- One piece a year, for a small laboratory robot used indoors.
- Job: the shelf that carries a controller board and a small radio node, about 0.3 kg together.
- Datum: middle of the shelf, x along the robot.
- It hangs on four 1/4-20 threaded posts at (±120.5, ±95), between nuts 11.1 mm across flats. A 2.4 mm insulating sheet of the same outline lies on top.
- The controller, 211 × 135 mm, reaches from y = -34 to y = 101. Its supports take M3 screws from below at (±101, -29) and (±101, 96).
- Leads climb past the far edge, beyond y = 102.
- Load: a hand presses on the controller with 30 N. Sag should stay under 2 mm.

Stiffness between four corner posts decides this piece. The supports bring the hand's load in toward the ends; to be safe, I put all of it in the middle. As a beam over 241 mm and 203 mm wide, a 1.9 mm aluminium sheet bends 30 × 241³/(48 × 70,000 × 116) = 1.1 mm. Held only at its corners, it also bends across, as a beam over 190 mm and 254 mm wide: 30 × 190³/(48 × 70,000 × 145) = 0.4 mm. Together that is about 1.5 mm, within the limit. On the same count a 1.2 mm sheet would bend about 6 mm, over the limit. The insulating sheet adds a little stiffness, which I don't count.

The material is 5052-H32, laser-cut and deburred. For a single flat piece that needs no tool, and every hole comes in the same cut.

The outline is 254 × 203 mm. Its far edge at y = 101.5 lies between the controller and the leads. The 6.6 mm post holes keep 3.2 mm of metal to the edges, and the nuts spread the clamping load round them. Support holes are 3.4 mm. The corners are rounded by 2 mm.

The model, in OpenSCAD:

```openscad
// Upper deck.

$fn = 96;

sides = [-1, 1];  // near, far

deck_length = 254;
deck_width = 203;
deck_corner = 2;
upper_t = 1.9;
m3_clear = 3.4;
bolt_clear = 6.6;
bolt_places = corners(241, 190);
standoff_places = corners(202, 125, [0, 33.5]);

function corners(length, width, about = [0, 0]) =
    [for (j = sides, i = sides) about + [i * length / 2, j * width / 2]];

module holes(places, d) {
    for (p = places)
        translate(p)
            circle(d = d);
}

module plate_outline() {
    difference() {
        offset(r = deck_corner)
            square([deck_length - 2 * deck_corner, deck_width - 2 * deck_corner], center = true);
        holes(standoff_places, m3_clear);
        holes(bolt_places, bolt_clear);
    }
}

linear_extrude(height = upper_t)
    plate_outline();
```
